At a field machine's hitch mast, the pull of the tractor's top link has to go forward into the frame. Two short members do this, one in line with each mast post.
- They lie between two parallel crossbeams, 120 mm high, whose facing sides are 377.5 mm apart.
- Centre lines 250 mm either side of the machine's middle; room from 200 to 440 mm.
- Top and bottom may not stand beyond the beams: the mast's struts run close above, crops pass below.
- Load on each: up to 5.9 kN·m of bending in the upright plane when the machine is lifted.
- Welded frame, outdoors.
- 24 a year.

The load is upright bending over a short length, so the full height between the beams' edges is worth using. A piece of 60 x 120 x 5 box section in S355, set on edge, is level with both beams at top and bottom. Its square ends lie flat on their sides over the middle 100 mm. Above and below that the beams' corners curve away with a radius of 10 mm, and leave a gap of 1.3 to 10 mm at the top and bottom walls, which carry most of the bending. The weld runs all round; there it must fill the gap through the full 5 mm of wall, and it is ground level with the beams before the mast's posts and struts go on.

Its section modulus is about 47,800 mm³. If it took its whole share in bending, the stress would be 5.9 kN·m / 47,800 mm³ = 123 MPa, about a third of the yield strength.

The piece is sawn square to 377.5 mm and has no holes. Both ends are closed by their welds, and it is coated with the frame.

CAD program (CadQuery, mm):

```python
"""Rear spine. It lies along x, with its height along z, about its own middle; the places named Y are the beams', along the machine."""

import cadquery as cq

BEAM = (60, 120, 5)
MID_BEAM_Y = 2290
RACK_Y = 1922.5
RACK_DEEP = 805
RACK_BACK = RACK_Y + RACK_DEEP


def plain_bar(size, long):
    """A length of box section."""
    wide, high, wall = size
    outer = cq.Workplane("XY").box(long, wide, high).edges("|X").fillet(2 * wall)
    inner = cq.Workplane("XY").box(long, wide - 2 * wall, high - 2 * wall).edges("|X").fillet(wall)
    return outer.cut(inner)


def between(front, rear):
    """Middle and length of a bar that is welded in between two beams."""
    return (front + rear) / 2, rear - front - BEAM[0]


REAR_SPINE = between(MID_BEAM_Y, RACK_BACK)

result = plain_bar(BEAM, REAR_SPINE[1])
```
